This piece takes the forward pull of a turning lead screw, up to 251 N, and passes it to a flat aluminium wall, which is the datum. The screw ends 2.0 mm behind the wall in a 1.96 mm journal, 2.3 mm long, with a dimple for a 1.5 mm steel ball; a fixed plate from 0.35 to 1.65 mm behind the wall has a 3.5 mm bore to guide the piece, which goes in from behind and must not fall out forward when the wall is taken away. Moving levers come within 1.8 mm of the axis about 3.8 mm behind the wall, and 1,000 are needed a year.

I make it a cup that holds journal, ball and grease together. It is turned from phosphor bronze, which suits a steel journal.

The closed end is 0.6 mm thick at its centre and bears flat on the wall. Inside, a drilled cone centres the ball. The 2.0 mm bore steadies the journal with 0.04 mm of play.

The outside is 3.47 mm, so it slides in the 3.5 mm guide and the load goes to the wall instead of the plate. A 4.2 mm flange sits 0.2 mm behind the plate and catches it only when the wall is gone. Behind the flange the nose narrows to 3 mm, clearing the levers by 0.3 mm, and the whole cup is 4 mm long.

The part in CadQuery (millimetres):

```python
"""Bush. A cup for the journal, the ball and their grease. It slides in the pillar, the fixed plate that guides it, and bears with its closed end, z = 0, on the front wall"""

from math import radians, tan
import cadquery as cq

LENGTH = 50
SPUR_WINDOW = 44.7
FRONT_WALL = 1.8
LEAD_IN = 0.3
FINE_LEAD = 0.15
PIN_CORE = 1.9
DRILL_SINK = 118  # a drill's point; it leaves the cone for the ball
EAR_W = 6.3
PILLAR_T = 1.3
SHAFT_D = 3
BUSH_D, BUSH_L, BUSH_FLOOR, BUSH_BORE, BUSH_REAM = 3.47, 4, 0.6, 2, 2.3
FLANGE_D, FLANGE_T, FLANGE_GAP = 4.2, 0.45, 0.2  # the flange meets the pillar only while the front wall is off
CARRIER_FRONT = SPUR_WINDOW + EAR_W / 2
THRUST_FACE = LENGTH - FRONT_WALL
SEAT_L = THRUST_FACE - (CARRIER_FRONT - PILLAR_T) + FLANGE_GAP  # the bush's length in front of its flange

seat, flange, nose, core, bore = BUSH_D / 2, FLANGE_D / 2, SHAFT_D / 2, PIN_CORE / 2, BUSH_BORE / 2
outside = [(0, 0), (seat - LEAD_IN, 0), (seat, -LEAD_IN), (seat, -SEAT_L), (flange, -SEAT_L), (flange, -SEAT_L - FLANGE_T), (nose, -SEAT_L - FLANGE_T), (nose, -BUSH_L)]
inside = [(bore + FINE_LEAD, -BUSH_L), (bore, FINE_LEAD - BUSH_L), (bore, BUSH_REAM - BUSH_L), (core, BUSH_REAM - BUSH_L), (core, -BUSH_FLOOR - core / tan(radians(DRILL_SINK / 2))), (0, -BUSH_FLOOR)]
bush = cq.Workplane("XZ").polyline(outside + inside).close().revolve(360, (0, 0, 0), (0, 1, 0))

result = bush
```
